On a wooden ride-on toy, each wheel turns on a wooden peg fixed in a 12 mm plywood plate. The plate's socket is only 9 mm deep, and a wheel that hits a door sill at speed puts 2,700 N on the peg, 16 mm out from the plate. I need something that supports the peg further out. There are four wheels per toy, so 1,600 a year.

Datum: the plate's outer face, on the axle's axis. The peg is 19.9 mm across where it is fixed, in a 20 mm socket. The plate's lower edge runs 20 mm below the axis. The wheel's back turns 2 mm off the plate and has a recess 48 mm across, whose floor is 10 mm from the plate. Nothing may rub there. The toy's sides are cut from 9 mm birch plywood, and there are offcuts.

The support can only grow into the wheel's recess, so it is a ring, 45 mm across and 9 mm thick, glued on the plate. It clears the recess by 1.5 mm all round and by 1 mm at the floor.

It does two things for the peg. The socket becomes 18 mm deep instead of 9, and the lever from the load to the support drops from 16 to 7 mm. Bending at the support falls from 43 to 19 N·m.

The 9 mm offcuts have the right thickness, so routing the ring costs almost no material. Plywood's crossed layers also resist splitting when the peg is forced sideways.

The ring overhangs the plate's lower edge by 2.5 mm, hidden in the wheel. Its 20 mm hole lines up with the socket. The faces stay bare, because lacquer would weaken the glue joint.

The model, in OpenSCAD:

```openscad
// Axle boss.

$fn = 96;

PLY = 9;  // frames and axle bosses
AXLE_SOCKET_D = 20;
BOSS_D = 45;

eps = 0.01;

// Glued on the plate, it carries the axle's socket on into the wheel, close to the tread
module boss() {
    difference() {
        cylinder(d = BOSS_D, h = PLY);
        translate([0, 0, -eps])
            cylinder(d = AXLE_SOCKET_D, h = PLY + 2 * eps);
    }
}

boss();
```
